- Job: carries the beating head of a push-down whisk, and guides the handle that slides 80 mm along it. Heights are from the shaft's lower end.
- Below: a pivot plug closes the lower end. Its knurled 4.24 mm shank is pressed 6 mm into the tube, and its 1.5 mm head stays below.
- Head: a plastic hub is moulded round the shaft from 23.5 to 54.5 mm.
- Handle: a 5.2 mm plastic bore, 32.8 mm long, runs on it. The bore's lower end travels between 204.7 and 124.7 mm.
- Top: a plastic nut with a 4.8 mm socket from 237.5 to 245 mm is set on hot and needs space for melt.
- Inside: a 3.5 × 1 mm strip turns and plunges as low as 149.7 mm.
- Loads: 35 N push at a 10° lean; 100 N straight push or pull; 300 N mm of torque.
- Wet food and a dishwasher at 70 °C. 300,000 a year.

The strip has to plunge inside, so this must be a tube. The handle's 5.2 mm bore sets the outside at 5 mm, for 0.2 mm of running play. A 0.4 mm wall leaves a 4.2 mm bore, and the strip's corners sweep 3.64 mm.

The leaning push decides the strength. The side force is 35 × sin 10° = 6.1 N, about 205 mm from the bushing, which makes 1,250 N mm. The shaft bends about 7 mm aside, and the 34.5 N along it then adds about 250 N mm, which makes 1,500 N mm. The section modulus is 6.2 mm³, so the stress is about 240 MPa. The shaft spins, so this stress reverses at each turn. Cold-drawn 304 at about 600 MPa yield carries that, as its fatigue limit is about 300 MPa.

The length is 244 mm, which stops 1 mm short of the nut's socket floor and leaves room for melted plastic. Both outer edges have a 0.15 mm chamfer as a lead-in. The tube is cut, faced, knurled where the two plastic pieces grip, and polished where the bushing runs. The bushing goes on over the upper knurl, so that knurl may measure at most 5.1 mm over its crests.

The part in CadQuery (millimetres):

```python
"""Shaft. Cold-drawn tube, knurled under the plastic hub and under the nut; the knurls are not drawn.

The tube's lower end is on z = 0. HANDLE_Z and NUT_Z count from the foot of the pivot plug, TIP_H below it.
"""

import cadquery as cq

LENGTH = 344
SHEET = 0.4  # wall of the tube
HANDLE_L = 137
HANDLE_Z = LENGTH - HANDLE_L
BUSH_L = 32
SOCKET_L = 7.5
MELT_ROOM = 1
NUT_Z = HANDLE_Z + BUSH_L
SHAFT_D = 5
TIP_H = 1.5
SHAFT_LEAD_IN = 0.15
SHAFT_BORE = SHAFT_D - 2 * SHEET
SHAFT_L = NUT_Z + SOCKET_L - MELT_ROOM - TIP_H


result = (
    cq.Workplane("XY")
    .circle(SHAFT_D / 2)
    .circle(SHAFT_BORE / 2)
    .extrude(SHAFT_L)
    .edges(cq.selectors.RadiusNthSelector(-1))
    .chamfer(SHAFT_LEAD_IN)
)
```
